Bottom plate of a wood stove: carries about 1,700 N on four legs, passes ash, and catches embers falling within 40 mm of the front over a 406 mm opening. 2,000 a year. Datum: centre of the floor's upper face; x right, y back, z up, mm.
- Walls, 502 × 400 outside, 5 thick, R22, stand in cement at z 15; M6 screws come down at (±231, ±95) through 9 mm lugs, whose upper and lower faces have 1.5° of draft.
- Legs: one M8 each from below, (±223, ±172); pads end 58 from the walls' corner, diagonally.
- Drawer housing, 268 wide, back at y 165: M6 from below, (±146, −140 and 152).
- Drawer gasket closes at y −201, z −13.5 to −24.5.
- Drawer catch: M5, (28, 76 and 90), seat z −14.
- Shutter: five 20 × 180 slots, pitch 56 about (0, 35); slides 28. Side lugs 62 long reach y 35 ± 112. M6 guides: (±115, −67.5 and 137.5).
- Grate: underside z 55; bearing part 140 × 224 slides 30 about (0, 35).

So many seats on one hot plate call for a casting: grey iron in green sand, parted through the middle of a 6 mm floor, so the ash slots widen both ways and release the sand.

- A moulded band round the edge has a rebate 4 mm deep, where the walls stand in cement.
- Bosses 12 mm high over the leg and housing screws make 18 mm of iron for thread; the floor alone has 6.
- One screw would let a leg turn, so a rib under the floor stands 1 mm behind each pad.
- Four posts carry the grate. Their raised outer ends are 170 mm apart, which leaves the 140 mm grate its 30 mm stroke. Their inner ends, 90 mm apart, stop the shutter's 62 mm lugs after 28.
- Two ribs below meet the drawer's gasket and the housing's back.
- To the crest of its rim, the ash lip reaches 96 mm ahead of the walls at the middle and about 50 at the opening's corners. Its 18 mm round rim stands 6 mm proud and holds the ash.

CAD program (CadQuery, mm):

```python
"""Base. z = 0 is the ground under the legs; the brief's datum, the floor's upper face, is at z = 171."""

from math import atan2, degrees, radians, sqrt, tan
import cadquery as cq

HALF_W, CORNER_R = 251, 22
HALF_D = 200  # depth
WALL = 5
PLATE = 6
DRAFT = 1.5
ROOT_R = 2
SLOPE = tan(radians(DRAFT))
PLINTH = 11
PLINTH_H = 21
REBATE = 4
EDGE_R = 2.5
BASE_Z = 165
FLOOR_Z = BASE_Z + PLATE
FOOT = BASE_Z + PLINTH_H
INSIDE = HALF_W - WALL
SCREW_X, FOOT_LUG_Y, LUG_W, LUG_T, LUG_END = 231, 95, 24, 9, 11  # inside lugs
LIP_HALF, LIP_SILL, LIP_CROWN = 210, HALF_D + PLINTH - 0.5, 296  # middle line of the ash lip's rim
LIP_CORNER_R, LIP_CROWN_R = 62, 1000
LIP_D = 18  # thickness of the ash lip's rim
LEG_PAD_EDGE, LEG_BOLT = 58, 40  # along the diagonal
GASKET = 3
GASKET_SQUEEZE = 0.8
SEAL = GASKET - GASKET_SQUEEZE
BUSH_D = 8
THIN = 1.21
WELL_Y = 35
GRATE_Z = 226
GRATE_T = 9
POST_X, POST_SEAT, POST_END, POST_Y, POST_T = 45, 85, 95, 107, 10  # the grate's posts, from the middle of the ash slots
SHUTTER_HALF = 98
SHUTTER_STROKE = 28
GUIDE_X = 115
ASH_SLOT_W, ASH_SLOT_L, ASH_SLOTS = 20, 180, 5
HOUSING_HALF = 134
HOUSING_BACK = 165
HOUSING_SCREW_X, HOUSING_SCREW_Y = 146, (-140, 152)
DRAWER_Y = -203
MOUTH_Y = DRAWER_Y + SEAL
PAN_HEAD = 146.5
CATCH_X = SHUTTER_STROKE
CATCH_Z = 157
CATCH_ROOT = 100
CATCH_SCREW_Y = (76, 90)
TAP_DRILL = {5: 4.2, 6: 5, 8: 6.8}


def outline(*corners):
    """A sketch through corners (x, y) or (x, y, radius)."""
    points = [c[:2] for c in corners]
    sketch = cq.Sketch().polygon([*points, points[0]])
    for x, y, r in (c for c in corners if len(c) == 3):
        sketch = sketch.reset().vertices(cq.NearestToPointSelector((x, y))).fillet(r)
    return sketch


def panel(x0, x1, y0, y1, r):
    return cq.Sketch().polygon([(x0, y0), (x1, y0), (x1, y1), (x0, y1), (x0, y0)]).vertices().fillet(r)


def level(z):
    return cq.Workplane("XY", origin=(0, 0, z))


def arch(foot, z):
    """The ash lip's three-centre arch, from its right foot to its left."""
    x = LIP_HALF - LIP_CORNER_R
    centre = LIP_CROWN - LIP_CROWN_R
    rise = sqrt((LIP_CROWN_R - LIP_CORNER_R) ** 2 - x ** 2)
    k = LIP_CROWN_R / (LIP_CROWN_R - LIP_CORNER_R)
    blend_x, blend_y = k * x, centre + k * rise
    return (
        level(z)
        .moveTo(LIP_HALF, foot)
        .lineTo(LIP_HALF, centre + rise)
        .tangentArcPoint((blend_x, blend_y), relative=False)
        .threePointArc((0, LIP_CROWN), (-blend_x, blend_y))
        .tangentArcPoint((-LIP_HALF, centre + rise), relative=False)
        .lineTo(-LIP_HALF, foot)
    )


def spot(origin, out):
    """The place of a screw or hole; its z points out of the work."""
    return cq.Plane(origin, (0, 1, 0), out).location


def tapped(at, size, thread):
    r, depth = TAP_DRILL[size] / 2, thread + size / 3
    tool = (
        cq.Workplane("XZ")
        .polyline([(0, 1), (size / 2, 1), (size / 2, -thread), (r, -thread), (r, -depth), (0, -depth - 0.6 * r)])
        .close()
        .revolve(360, (0, 0, 0), (0, 1, 0))
    )
    return tool.val().moved(at)


LEGS = [cq.Location((sx * HALF_W, sy * HALF_D, 0), (0, 0, 1), degrees(atan2(sy, sx))) for sx in (-1, 1) for sy in (-1, 1)]
LEG_SCREWS = [(leg * cq.Location((-LEG_BOLT, 0, 0))).toTuple()[0][:2] for leg in LEGS]
HOUSING_SCREWS = [(s * HOUSING_SCREW_X, y) for s in (-1, 1) for y in HOUSING_SCREW_Y]
SHUTTER_SEATS = [(sx * GUIDE_X, WELL_Y + sy * (SHUTTER_HALF + BUSH_D / 2 + 0.5)) for sx in (-1, 1) for sy in (-1, 1)]

# the band and cove in whose rebate the walls stand
plan_line = (
    cq.Workplane("XY")
    .moveTo(HALF_W, 0)
    .vLineTo(HALF_D - CORNER_R)
    .tangentArcPoint((-CORNER_R, CORNER_R))
    .hLineTo(CORNER_R - HALF_W)
    .tangentArcPoint((-CORNER_R, -CORNER_R))
    .vLineTo(CORNER_R - HALF_D)
    .tangentArcPoint((CORNER_R, -CORNER_R))
    .hLineTo(HALF_W - CORNER_R)
    .tangentArcPoint((CORNER_R, CORNER_R))
    .close()
)
section = outline(
    (-WALL - 3.5, BASE_Z), (PLINTH, BASE_Z, EDGE_R), (PLINTH - 0.4, FOOT - 6, 3), (5.2, FOOT - 4, 4),
    (4.6, FOOT + REBATE, 1.5), (1, FOOT + REBATE), (0.8, FOOT), (-WALL - 2.5, FOOT),
)
body = cq.Workplane("XZ", origin=(HALF_W, 0, 0)).placeSketch(section).sweep(plan_line)

# floor, and the ash lip with its rim
floor = level(BASE_Z).placeSketch(panel(-HALF_W, HALF_W, -HALF_D, HALF_D, CORNER_R)).extrude(PLATE)
lip = arch(HALF_D, BASE_Z).close().extrude(PLATE).rotate((0, 0, 0), (0, 0, 1), 180)
rim = (
    cq.Workplane("XZ", origin=(LIP_HALF, LIP_SILL, BASE_Z + PLATE / 2))
    .circle(LIP_D / 2)
    .sweep(arch(LIP_SILL, BASE_Z + PLATE / 2).wire())
    .rotate((0, 0, 0), (0, 0, 1), 180)
)
body = body.union(floor).union(lip).union(rim)

# ash slots, drafted both ways from the middle of the floor
ash_slots = [
    panel(x - ASH_SLOT_W / 2, x + ASH_SLOT_W / 2, WELL_Y - ASH_SLOT_L / 2, WELL_Y + ASH_SLOT_L / 2, 6)
    for x in [(2 * i + 1 - ASH_SLOTS) * SHUTTER_STROKE for i in range(ASH_SLOTS)]
]
for depth in (PLATE, -PLATE):
    body = body.cut(level(BASE_Z + PLATE / 2).placeSketch(*ash_slots).extrude(depth, taper=-DRAFT))

# bosses for the shutter's guides
body = body.union(level(BASE_Z).pushPoints(SHUTTER_SEATS).circle(8).extrude(-3, taper=DRAFT))

# bosses for the legs and the drawer housing
body = body.union(level(FLOOR_Z).pushPoints(LEG_SCREWS).circle(11).extrude(12, taper=DRAFT))
body = body.union(level(FLOOR_Z).pushPoints(HOUSING_SCREWS).circle(9).extrude(12, taper=DRAFT))
roots = [cq.Vector(x, y, FLOOR_Z) for x, y in LEG_SCREWS + HOUSING_SCREWS]
body = body.edges().filter(lambda e: any((e.Center() - root).Length < 0.01 for root in roots)).fillet(ROOT_R)

# ribs that locate the legs
rib = level(BASE_Z).placeSketch(panel(-LEG_PAD_EDGE - 7, -LEG_PAD_EDGE - 1, -30, 30, 2)).extrude(-PLATE, taper=DRAFT)
for leg in LEGS:
    body = body.union(cq.Workplane(obj=rib.val().moved(leg)))

# ribs that the drawer's gasket and the housing's back lap
for y, foot in ((MOUTH_Y, PAN_HEAD + 1.5), (HOUSING_BACK - THIN - 0.5 - PLATE, BASE_Z - PLATE)):
    lap = panel(2 - HOUSING_HALF, HOUSING_HALF - 2, y, y + PLATE, 1)
    body = body.union(level(BASE_Z).placeSketch(lap).extrude(foot - BASE_Z, taper=DRAFT))

# pad of the drawer's catch
pad = panel(CATCH_X - 8, CATCH_X + 8, CATCH_SCREW_Y[0] - 7, CATCH_ROOT - 1, 3)
body = body.union(level(BASE_Z).placeSketch(pad).extrude(CATCH_Z - BASE_Z, taper=DRAFT))

# four posts carry the grate, and stop it and the shutter
posts = [
    panel(x, x + POST_END - POST_X, y - POST_T / 2, y + POST_T / 2, 2.5)
    for x in (-POST_END, POST_X)
    for y in (WELL_Y - POST_Y, WELL_Y + POST_Y)
]
body = body.union(level(FLOOR_Z).placeSketch(*posts).extrude(GRATE_Z + GRATE_T - 1 - FLOOR_Z, taper=DRAFT))
grate = (
    cq.Workplane("XY", origin=(0, WELL_Y, GRATE_Z))
    .rect(2 * POST_SEAT, 2 * (POST_Y + POST_T))
    .extrude(GRATE_T, taper=-DRAFT)
)
body = body.cut(grate)

# bosses under the lugs of the sides, cut to the drafted faces of the lugs
blocks = [
    panel(SCREW_X - LUG_END - 1, INSIDE + 8, y - LUG_W / 2 - 1, y + LUG_W / 2 + 1, 5)
    for y in (-FOOT_LUG_Y, FOOT_LUG_Y)
]
above = (
    cq.Workplane("XZ", origin=(0, HALF_D, 0))
    .polyline([
        (INSIDE + 20, FOOT - 20 * SLOPE), (INSIDE + 20, FOOT + 40),
        (INSIDE - 40, FOOT + 40), (INSIDE - 40, FOOT + 40 * SLOPE),
    ])
    .close()
    .extrude(2 * HALF_D)
)
bosses = level(FLOOR_Z).placeSketch(*blocks).extrude(FOOT - FLOOR_Z + 3, taper=DRAFT).cut(above)
body = body.union(bosses).union(bosses.mirror("YZ"))

# each lug screw stands square to the drafted face that its head bears on
reach = INSIDE - SCREW_X
under = cq.Location((0, 0, -(LUG_T - 2 * reach * SLOPE)))
lug_screws = [
    spot((s * SCREW_X, y, FOOT + LUG_T - reach * SLOPE), (-s * SLOPE, 0, 1))
    for s in (1, -1)
    for y in (-FOOT_LUG_Y, FOOT_LUG_Y)
]
holes = [tapped(at * under, 6, 14) for at in lug_screws]
holes += [tapped(spot((x, y, BASE_Z), (0, 0, -1)), 8, 22) for x, y in LEG_SCREWS]
holes += [tapped(spot((x, y, BASE_Z), (0, 0, -1)), 6, 21) for x, y in HOUSING_SCREWS]
holes += [tapped(spot((x, y, FLOOR_Z), (0, 0, 1)), 6, 11) for x, y in SHUTTER_SEATS]
holes += [tapped(spot((CATCH_X, y, CATCH_Z), (0, 0, -1)), 5, 8.5) for y in CATCH_SCREW_Y]
body = body.cut(cq.Workplane(obj=cq.Compound.makeCompound(holes)))

result = body
```
